The flange joins a robot's shoulder gear to its upper arm. Measure backward from the arm's seat, which has a 106 mm bore, eight M8 screws on 122 mm and an 8 mm dowel. A seal for a 90 mm shaft runs at 39 to 46 mm. A bearing ring of 80 mm bore begins at 51 mm, and the gear's hub lies at 54 mm, with eight M8 threads on 63 mm and two 6 mm dowels on 68. A cable bundle passes through an 18 mm hole, and is clipped on the arm's side, where the arm's earth wires need a screw too. Between 16 and 39 mm a fixed stop lug fills part of the ring from 51 to 73 mm radius, and the flange must strike a buffer on it, 60.5 mm out, with an estimated 19 kN. The lug points straight down, each of its flanks carries such a buffer, 30 mm thick, and the arm must meet one 122 degrees either way from upright. The gear gives 617 N m at peak. Solvent mist reaches the seal. Sixty are needed a year.

Seal track, bearing pilot and arm pilot must run true to each other, so they are turned on one piece and ground. The steel is 42CrMo4, which also lets the seal's track be induction hardened.

The rim is 146 mm across and 15 mm thick, which clears the fixed lug by 1 mm. Behind it stood a full disc; all but one wedge is milled away, and that wedge is the stop's dog, with a 6.5 mm radius at its root. The stop's force passes from the arm through the rim into the dog, and leaves the gear only the motor's inertia to stop.

A dish 79 mm across sinks the hub screws' heads onto a web just under 10 mm thick. That leaves a neck of 90 over 79 mm under the seal. It carries the gear's torque at 617,000 × 45 / 2.62 million = 11 MPa.

The arm's pilot is 105.9 mm across and 5 mm high. Two M4 threads in its face take standoffs, one for the cable clip and one for the arm's earth wires.

The model, in CadQuery:

```python
"""A1 output flange. z = 0 is where the drive is bolted to the robot's stand, so the arm's seat lies at z = -115, and backward is +z."""

from math import ceil, cos, radians, sin, sqrt, tan
import cadquery as cq

A1_RANGE = 120
PLAY = 0.04  # off a pilot that goes into a turned or ground bore
MOUNT_PLAY = 0.1  # off a pilot that goes into a milled bore, and off a bearing cap's
DOWEL_GRIP = 0.03  # a dowel's hole under it where it is pressed in
NIP = 0.3  # a crossed roller bearing stands so far out of its seats, so that the screws clamp its rings at their least width too
SLIP = 0.02  # off a seat on which an encoder ring slides, and over a hub dowel
LEAD_IN = 0.5
DRILL_POINT = 140
PITCH = {4: 0.7, 8: 1.25}
CLEARANCE = {8: 9}
STOP_GAP, STOP_OVER, DOG_FILLET = 1, 2, 6.5  # lug and dog end so far from the face opposite; degrees past the controller's range; the dog's root
PILOT_H, ROOT_R = 5, 0.5
CLIP_TAB = 12
POST_STUD = 6

tube_bore = 18
race_bore, seal_bore = 80, 90
nose, spigot = -67, 3
cap_t = 9
rim_gap, rim_t, rim_d, pilot, dish, web = 24, 15, 146, 106, 79, 10
hub_screws = (63, 8, 22.5, 8)  # circle, count, phase, M
hub_dowels = (68, 6, 0)  # two: circle, d, angle
link, link_t, link_dowel, exit_angle = (122, 8, 0, 8, 18), 10, (8, 16, 22.5), -22.5  # the harness leaves between two link screws
stop_angle, buffer_t = A1_RANGE + STOP_OVER, 30

# levels along the axis
race0 = nose + spigot
hub0 = race0 + spigot
back = hub0 - NIP
floor = hub0 - web
cap0 = nose - cap_t
dog1 = cap0 - STOP_GAP
rim1 = cap0 - rim_gap
rim0 = rim1 - rim_t
top = rim0 - PILOT_H

pilot_d = pilot - MOUNT_PLAY
race_d = race_bore - PLAY


def polar(radius, angle):
    return radius * cos(radians(angle)), radius * sin(radians(angle))


def rims(*corners):
    """Picks the round edges that have these diameters and levels."""
    return lambda e: e.geomType() == "CIRCLE" and any(
        abs(e.radius() - d / 2) < 1e-3 and abs(e.Center().z - z) < 1e-3 for d, z in corners
    )


def blind(d, full, drilled, depth):
    """A blind hole along +Z, tapped or reamed to d down to full, and drilled on to depth."""
    tip = depth + drilled / 2 / tan(radians(DRILL_POINT / 2))
    return (
        cq.Workplane("XZ")
        .polyline([(0, 0), (d / 2, 0), (d / 2, full), (drilled / 2, full), (drilled / 2, depth), (0, tip)])
        .close()
        .revolve(360, (0, 0, 0), (0, 1, 0))
        .val()
    )


def tapped(m, engaged):
    """Tapped blind for a screw that goes in so far."""
    pitch = PITCH[m]
    thread = ceil(2 * (engaged + 1.5 * pitch)) / 2
    return blind(m, thread, round(m - pitch + 0.01, 1), thread + round(1.5 * pitch + 0.15, 1))


# the turned piece
flange = (
    cq.Workplane("XZ")
    .polyline([
        (tube_bore / 2, floor),
        (dish / 2, floor),
        (dish / 2, top),
        (pilot_d / 2, top),
        (pilot_d / 2, rim0),
        (rim_d / 2, rim0),
        (rim_d / 2, dog1),
        (seal_bore / 2, dog1),
        (seal_bore / 2, race0),
        (race_d / 2, race0),
        (race_d / 2, back),
        (tube_bore / 2, back),
    ])
    .close()
    .revolve(360, (0, 0, 0), (0, 1, 0))
)
flange = flange.edges().filter(rims((dish, floor), (pilot_d, rim0), (seal_bore, dog1), (race_d, race0))).fillet(ROOT_R)
flange = flange.edges().filter(rims((tube_bore, floor), (dish, top), (seal_bore, race0))).chamfer(1)
flange = flange.edges().filter(rims((pilot_d, top), (rim_d, rim0), (rim_d, dog1), (race_d, back))).chamfer(LEAD_IN)
flange = flange.edges().filter(rims((tube_bore, back))).chamfer(0.3)

# what is left of the rim's back is the stop's dog, a wedge about +x
buffer_angle = (180 - stop_angle) / 2
apex = buffer_t / 2 / sin(radians(buffer_angle))
x, y = polar(rim_d, buffer_angle)
dog = (
    cq.Workplane("XY", origin=(0, 0, rim1))
    .polyline([(apex, 0), (apex + x, -y), (apex + x, y)])
    .close()
    .extrude(rim_gap)
)
track = (
    cq.Workplane("XY", origin=(0, 0, rim1))
    .circle(rim_d / 2 + 1)
    .circle(seal_bore / 2 + 1)
    .extrude(rim_gap)
    .cut(dog)
    .edges("|Z")
    .edges("<X")
    .fillet(DOG_FILLET)
)
flange = flange.cut(track)

# hub screws and hub dowels
d, count, phase, m = hub_screws
flange = flange.cut(
    cq.Workplane("XY", origin=(0, 0, floor))
    .polarArray(d / 2, phase, 360, count)
    .circle(CLEARANCE[m] / 2)
    .extrude(web)
)
d, dowel_d, phase = hub_dowels
flange = flange.cut(
    cq.Workplane("XY", origin=(0, 0, floor))
    .polarArray(d / 2, phase, 360, 2)
    .circle((dowel_d + SLIP) / 2)
    .extrude(web)
)

# link screws
d, count, phase, m, length = link
link_thread = tapped(m, length - link_t)
flange = flange.cut(
    cq.Workplane("XY", origin=(0, 0, rim0))
    .polarArray(d / 2, phase, 360, count)
    .eachpoint(lambda loc: link_thread.moved(loc), useLocalCoordinates=True)
)

# the clip's standoff, and opposite it the one that earths the upper arm
post_radius = (dish + pilot) / 4  # the middle of the pilot
post_thread = tapped(4, POST_STUD)
flange = flange.cut(
    cq.Workplane("XY", origin=(0, 0, top))
    .transformed(rotate=(0, 0, exit_angle))
    .pushPoints([(sqrt(post_radius**2 - CLIP_TAB**2), CLIP_TAB), (-post_radius, 0)])
    .eachpoint(lambda loc: post_thread.moved(loc), useLocalCoordinates=True)
)

# link dowel
dowel_d, length, angle = link_dowel
reamed = dowel_d - DOWEL_GRIP
dowel_hole = blind(reamed, length / 2, round(reamed - 0.1, 1), length / 2 + 1)
flange = flange.cut(cq.Workplane(obj=dowel_hole).translate((*polar(link[0] / 2, angle), rim0)))

result = flange
```
